In a transformer coil, this layer insulates a 120 V foil winding from an earthed foil screen wound directly over it, and must stand a 10 kV impulse. The winding beneath measures 200 x 132 outside, with corners of radius 25.5. A copper bar, 25 wide and 3 thick, lies up its front face. Winding and screen are both 212 high, centred in a coil 228 high. The coil runs at up to 130 °C, and is varnished and later cast in resin. 900 are made a year.

The layer has to follow a winding with a bar standing proud on one face, so it is wound in place from aramid paper; a preformed tube would need play to slip on, and would lie loose. The paper suits the temperature and takes up varnish.

It is built up to 1.5 thick. A 10 kV impulse then stresses it at 10/1.5 = 6.7 kV/mm, which is moderate for aramid paper. Many turns also mean that a flaw in one is covered by the next.

The bore is 203 x 132: the winding's own size, with 3 more at the front for the bar. The barrier fills the coil's whole height of 228, so it stands 8 beyond winding and screen at both ends and a discharge has to go round its edge.

CAD program (CadQuery, mm):

```python
"""Inner barrier."""

import cadquery as cq

LEG_W = 85
STACK = 150
WINDOW_H = 240
PAD_T = 6
TUBE_H = WINDOW_H - 2 * PAD_T
WEDGE_T = 2
FORMER_T, FORMER_R = 2, 4
SECONDARY_T = 19.5
BARRIER_T = 1.5
BAR_T = 3
SECONDARY_AT = WEDGE_T + FORMER_T
INNER_BARRIER_AT = SECONDARY_AT + SECONDARY_T
SHIELD_BULGE = 2 * BAR_T


def coil_block(out, bulge, height):
    """A solid block whose sides lie at the distance out from the core's leg; the origin is the leg's middle.

    Its front, toward +x, stands off further by bulge, over two bars: one under the winding, within its 200, and one on it."""
    return (
        cq.Workplane("XY")
        .box(STACK + 2 * out + bulge, LEG_W + 2 * out, height)
        .edges("|Z")
        .fillet(FORMER_R + out - WEDGE_T)
        .translate((bulge / 2, 0, 0))
    )


start = INNER_BARRIER_AT
build = BARRIER_T
bulge = SHIELD_BULGE
height = TUBE_H

result = coil_block(start + build, bulge, height).cut(coil_block(start, bulge, height))
```
